Forty sprung pins under a wearer's palm slide through this plate, which ties them to the device's frame. Five are needed a year. Positions are from the centre of the pin field, x toward the wrist.

- A ribbed collar part is glued on top. Its forty round spigots, 8.6 mm across and 3 mm long, pass through on a 12.5 mm grid, 5 along x and 8 along y. Spacing between the farthest two may be off by 0.33 mm.
- Each pin has an 11 mm square foot that stops against the underside.
- Four M5 bolts at (±37, ±55) hang the drive frame below.
- Four 3 mm steel rods slide through at x = -6.25 and 18.75, y = ±37.5. Each pair belongs to one moving carrier and keeps it level.
- A bracket under the wrist side, 50 mm wide from x = 34 to 50, takes two M3 screws at (43, ±9).
- The hand may push with 100 N on the front row, x = -25. The collar part's ribs share the bending.

Everything here is a flat pattern of accurate holes, so I laser-cut it from 3 mm clear acrylic, as thick as the spigots are long. A new hole pattern then costs no tooling.

The spigot holes are 9.2 mm. Their 0.6 mm of room swallows the 0.33 mm spacing error, so all forty enter at once, and 3.3 mm of plate remains between neighbours. The 11 mm feet cannot pass.

Each carrier's two rods get one round hole of 3.2 mm and one slot, 0.6 mm longer along x. The hole locates the carrier, and the slot stops it from turning without binding if the rods' spacing is off.

The outline is 87 x 123 mm round the bolts, with a 50 mm wide tongue out to x = 50 that covers the bracket. Alone, the plate would see 100 N x 50 mm / 74 mm³ = 68 MPa at the last row of holes, too much for acrylic. It depends on the ribs glued above it.

The part in build123d (millimetres):

```python
"""Guide plate."""

from build123d import *

ROD_D = 3
M5_HOLE = 5.5
M3_HOLE = 3.4
CLOSE_GAP = 0.1
POST_X, POST_Y, PLATE_CORNER = 37, 55, 6.5
PLATE_L, PLATE_W = 2 * (POST_X + PLATE_CORNER), 2 * (POST_Y + PLATE_CORNER)
POSTS = [(x, y) for x in (-POST_X, POST_X) for y in (-POST_Y, POST_Y)]
GUIDE_T = 3
ROWS, COLUMNS, PIN_PITCH = 5, 8, 12.5
PINS = [((i - (ROWS - 1) / 2) * PIN_PITCH, (j - (COLUMNS - 1) / 2) * PIN_PITCH) for j in range(COLUMNS) for i in range(ROWS)]
SPIGOT_HOLE = 9.2  # 0.6 of room, so that all forty printed spigots enter the cut plate at once; the glue lies under the collars' web
ROD_XS = (-PIN_PITCH / 2, 1.5 * PIN_PITCH)
ROD_Y = 3 * PIN_PITCH
ROD_SLOT = 0.6
BRACKET_W = 50
BRACKET_FRONT = 34
BRACKET_REAR = 50
BRACKET_SCREWS = [(43, y) for y in (-9, 9)]

with BuildPart() as plate:
    with BuildSketch():
        RectangleRounded(PLATE_L, PLATE_W, PLATE_CORNER)
        with Locations((BRACKET_FRONT, 0)):
            RectangleRounded(2 * (BRACKET_REAR - BRACKET_FRONT), BRACKET_W, 3)  # tongue over the bracket
        with Locations(*POSTS):
            Circle(M5_HOLE / 2, mode=Mode.SUBTRACT)
        with Locations(*PINS):
            Circle(SPIGOT_HOLE / 2, mode=Mode.SUBTRACT)
        with Locations(*[(ROD_XS[0], side * ROD_Y) for side in (-1, 1)]):
            Circle(ROD_D / 2 + CLOSE_GAP, mode=Mode.SUBTRACT)
        with Locations(*[(ROD_XS[1], side * ROD_Y) for side in (-1, 1)]):
            SlotCenterToCenter(ROD_SLOT, ROD_D + 2 * CLOSE_GAP, mode=Mode.SUBTRACT)
        with Locations(*BRACKET_SCREWS):
            Circle(M3_HOLE / 2, mode=Mode.SUBTRACT)
    extrude(amount=GUIDE_T)

result = plate.part
```
